- Clicks a hand lever into three positions on a fixed arch.
- Datum: the lever's pivot, lengths outwards.
- Arch: 42.5 mm outer radius, with holes of 8 mm.
- Guide in the lever: 10.2 mm bore, starting 46.5 mm from the pivot.
- Spring: 9.6 mm outside, 6.4 mm inside. Its near end is 53.4 mm from the pivot when seated; it presses with 100 N there and 140 N when the plunger is lifted.
- The lever is pulled at 176 mm. When greased it should let go below 50 N, with no separate release, and it must never jam if the grease dries out.
- It slides on the bare arch between positions. 6,000 a year.

With no release button, the nose itself must climb out of the hole, so its slope sets the feel. I give it a cone that rises only 25° from its tip. It sinks about 1.6 mm into the 8 mm hole and should let go at an estimated 27 N on the knob when greased, to be tested. A steep cone would wedge once dry.

The tip is blended with a radius of about 3 mm, so it slides on the arch without digging in.

The body is 10 mm in diameter and 12.5 mm long: it reaches from the arch hole through the guide to the spring. A 6 mm spigot, 3 mm long, centres the spring.

All of it is round and stepped, which suits cold heading in C10C. The nose rubs on steel at every throw, so it is case hardened, then zinc plated and baked.

CAD program (FreeCAD, mm):

```python
"""Plunger. Z runs outwards along the lever from the nose's tip, which is 40.9 mm from the pivot when seated."""

import math
import FreeCAD as App
import Part
from FreeCAD import Vector

PLUNGER_D, PLUNGER_L, SPIGOT_D, SPIGOT_L = 10, 12.5, 6, 3  # detent plunger
RAMP, NOSE_R = 25, 3  # its cone lets go at 27 N on the knob, and is too flat to wedge when dry
NOSE_X = NOSE_R * math.tan(math.radians(RAMP / 2))


def outline(corners):
    """A face from its corners, (x, z, radius)."""
    points = [Vector(x, 0, z) for x, z, _ in corners]
    ends = []
    for i, p in enumerate(points):
        r = corners[i][2]
        if not r:
            ends.append((p, p, p))
            continue
        u = (points[i - 1] - p).normalize()
        v = (points[(i + 1) % len(points)] - p).normalize()
        half = u.getAngle(v) / 2
        setback = r / math.tan(half)
        middle = p + (u + v).normalize() * (r / math.sin(half) - r)
        ends.append((p + u * setback, middle, p + v * setback))
    edges = []
    for i, (start, middle, end) in enumerate(ends):
        edges.append(Part.LineSegment(ends[i - 1][2], start).toShape())
        if corners[i][2]:
            edges.append(Part.Arc(start, middle, end).toShape())
    return Part.Face(Part.Wire(edges))


PLUNGER_RIM = (PLUNGER_D / 2 - NOSE_X) * math.tan(math.radians(RAMP))

profile = outline([(0, 0, 0), (NOSE_X, 0, NOSE_R - 0.05), (PLUNGER_D / 2, PLUNGER_RIM, 0), (PLUNGER_D / 2, PLUNGER_L, 0), (SPIGOT_D / 2, PLUNGER_L, 0.5),
                   (SPIGOT_D / 2, PLUNGER_L + SPIGOT_L, 0.5), (0, PLUNGER_L + SPIGOT_L, 0)])
plunger = profile.revolve(Vector(0, 0, 0), Vector(0, 0, 1), 360)

result = plunger
Part.show(result)
```
